Please design the lid over the shoulder end of a spray robot's lower arm. Behind it lie the bolts that hold the arm to its drive, and the cables; fitters take it off for service.

The arm has a round recess, Ø207 and 4 mm deep, round an opening of Ø170. In the recess lies a soft foam seal. At each of six M5 screws, evenly spaced on a Ø188 circle with two of them on the line square to the arm's long axis, a 1 mm washer carries the lid. The lid should not stand more than 0.5 mm proud of the arm.

It carries no load but the foam's push and 2 mbar of inside pressure. It swings with the arm, so weight counts. Overspray is wiped off it with thinner. 200 a year.

Beyond the foam's push little force acts here: 2 mbar on the Ø170 opening is 200 Pa × 0.0227 m² = 4.5 N. A flat plate is enough, and aluminium 5052-H32 keeps it to about 0.27 kg, where steel of the same thickness would weigh nearly 0.8 kg.

The recess is 4 mm deep and the washers take 1 mm, so a 3 mm plate ends flush with the arm and leaves no step for paint. Its diameter is 206 mm, which gives 0.5 mm of play all round. That covers the 18 mm land outside the opening.

Six Ø5.5 holes on the Ø188 circle take the screws. Because these bear on washers, tightening them does not bend the plate into the foam.

The disc is laser-cut and then tumbled, which takes the sharp edges off before painting.

The model, in CadQuery:

```python
"""Shoulder hub cover."""

import cadquery as cq

M5_CLEARANCE = 5.5
SHOULDER_WINDOW, WINDOW_LAND, ARM_COVER_T = 170, 18, 3

cover_d = SHOULDER_WINDOW + 2 * WINDOW_LAND

result = (
    cq.Workplane("XY")
    .circle(cover_d / 2)
    .polarArray((SHOULDER_WINDOW + WINDOW_LAND) / 2, 0, 360, 6)
    .circle(M5_CLEARANCE / 2)
    .extrude(ARM_COVER_T)
)
```
